- Job: one of four supports that hold a robot's upper body above its base, across the slot through which a lidar looks out.
- Below: a level steel plate 4 mm thick. Above: a deck plate 5 mm thick. Their facing sides are 53 mm apart.
- Each plate has a 6.6 mm hole on the post's axis for an M6 × 16 screw, driven from the far side of the plate.
- The lidar's axis is 228 mm away. The post may hide at most 4° of its view.
- Load: up to 300 N along the axis, with the trays full and someone pushing at the top.
- Indoors, with occasional spills.
- 2,000 a year.

The view sets the diameter. A 12 mm round bar at 228 mm hides 12 / 228 rad = 3.0°, and still leaves 3 mm of wall round an M6 thread. Strength isn't the limit: 300 N on the 85 mm² left round the thread is 3.5 MPa.

The post is sawn from free-cutting steel bar, faced to 53 mm and tapped at both ends, then blackened. Facing matters, because the length sets the deck's height and level.

Each thread is 15 mm deep. The screws reach 12 mm in from the thinner plate and 11 mm from the thicker one, so neither bottoms. The two drilled holes end well short of each other. A 0.5 mm chamfer takes the burr off each end.

CAD program (CadQuery, mm):

```python
"""Front post."""

import math
import cadquery as cq

UPPER_Z = 208
DECK_PLATE_Z = 265
UPPER_T = 4
UPPER_TOP = UPPER_Z + UPPER_T
PITCH = {3: 0.5, 4: 0.7, 5: 0.8, 6: 1}
POST_THREAD = 15
FRONT_POST_D = 12


def slope(degrees):
    return math.tan(math.radians(degrees))


def tapped(size, depth):
    """A blind thread, with the core hole and the drill's point under it."""
    core, deep = size - PITCH[size], depth + 3 * PITCH[size]
    return (
        cq.Workplane("XZ")
        .polyline([
            (0, 0),
            (size / 2, 0),
            (size / 2, depth),
            (core / 2, depth),
            (core / 2, deep),
            (0, deep + core / 2 / slope(59)),
        ])
        .close()
        .revolve(360, (0, 0), (0, 1))
    )


def post(d, length):
    thread = tapped(6, POST_THREAD)
    return (
        cq.Workplane("XY")
        .circle(d / 2)
        .extrude(length)
        .edges("%CIRCLE")
        .chamfer(0.5)
        .cut(thread)
        .cut(thread.rotate((0, 0, 0), (1, 0, 0), 180).translate((0, 0, length)))
    )


def make_front_post():
    """Thin, so that it hides little from the lidar."""
    return post(FRONT_POST_D, DECK_PLATE_Z - UPPER_TOP)


result = make_front_post()
```
